A turn-signal switch is stacked from above in a case and needs a lid. From the axis of the lever's post, the case's rim runs from −41.4 to 7 mm and is 21.8 mm wide. Ears for 2.9 mm tapping screws stand at (−35, −14) and (3.9, 14). The post, 3.8 mm thick at the rim, stands 1.2 mm above it and should be propped at its end. A handlebar passes 1.7 mm above the rim. The lever under the lid has a key on its tail, 2.4 mm wide, 1.3 mm high and 3 mm long, reaching from −6.4 to −9.4 mm. The key must swing freely by 17 degrees each way about the post, but when the lever is pushed 4 mm toward −x from its middle position, it must be kept straight. A 50 N push on the knob makes the lever press up on the lid with about 55 N. Damp gets in. The yearly number is 200,000.

With 1.7 mm under the bar, the lid must be thin and still resist 55 N, so it is steel: 1.2 mm DC01 sheet, which leaves 0.5 mm to the bar. It is pierced, blanked flat and zinc plated against damp.

One window does both jobs for the key. Its wide part, up to 8.9 mm across, lets the key swing. It then narrows to a slot 2.6 mm wide, from −9.6 to −13.8 mm. The key stands 0.2 mm short of the slot at rest, so a push takes it in almost at once, with 0.1 mm of play a side. The window's corners have 0.5 mm radii, which also lead the key in.

A 4.0 mm hole props the post's end. The outline follows the case's rim and ears, so the lid closes the whole stack, and two 3.1 mm holes take the screws.

CAD program (CadQuery, mm):

```python
"""Turn cover."""

import cadquery as cq

PLAY = 0.2
SCREW_HOLE_D = 3.1
SHEET = 1.2  # the cover's thickness
PUSH = 4
POST_D = 4
KEY_X, KEY_L, KEY_W = -9.4, 3, 2.4  # on the lever's tail: it swings in the cover's window, and is guided by its slot when pushed
KEY_SIDE = [(KEY_X + KEY_L + 1, 3.5), (KEY_X + 0.5, 4.6), (KEY_X - PLAY, (KEY_W + PLAY) / 2), (KEY_X - PUSH - 2 * PLAY, (KEY_W + PLAY) / 2)]
KEY_WINDOW = [*[(x, y, 0.5) for x, y in KEY_SIDE], *[(x, -y, 0.5) for x, y in KEY_SIDE[::-1]]]
CASE_FRONT = -41.4
CASE_REAR = 7
CASE_W = 21.8
TURN_EARS = [(-35, -14), (3.9, 14)]
(EAR_A, _), (EAR_B, EAR_Y), EAR_R = *TURN_EARS, 3.1
COVER = [(CASE_FRONT, -CASE_W / 2, 1.5), (EAR_A - EAR_R, -CASE_W / 2, 1.5), (EAR_A - EAR_R, -EAR_Y - EAR_R, 2.8), (EAR_A + EAR_R, -EAR_Y - EAR_R, 2.8), (EAR_A + EAR_R, -CASE_W / 2, 3),
         (CASE_REAR, -CASE_W / 2, 1.5), (CASE_REAR, EAR_Y + EAR_R, 2.8), (EAR_B - EAR_R, EAR_Y + EAR_R, 2.8), (EAR_B - EAR_R, CASE_W / 2, 3), (CASE_FRONT, CASE_W / 2, 1.5)]  # x, y, radius
COVER_HOLES = [*[(x, y, SCREW_HOLE_D) for x, y in TURN_EARS], (0, 0, POST_D)]  # the last props the post's tapered end


def rounded(corners):
    """Sketches an outline from corners of x, y and radius."""
    points = [c[:2] for c in corners]
    sketch = cq.Sketch().polygon([*points, points[0]])
    for x, y, r in corners:
        if r:
            sketch = sketch.reset().vertices(cq.selectors.NearestToPointSelector((x, y, 0))).fillet(r)
    return sketch.reset()


outline = COVER
holes = COVER_HOLES
windows = [KEY_WINDOW]

plate = cq.Workplane("XY").placeSketch(rounded(outline)).extrude(SHEET)
for window in windows:
    plate = plate.cut(cq.Workplane("XY").placeSketch(rounded(window)).extrude(SHEET))
for x, y, d in holes:
    plate = plate.cut(cq.Workplane("XY").moveTo(x, y).circle(d / 2).extrude(SHEET))

result = plate
```
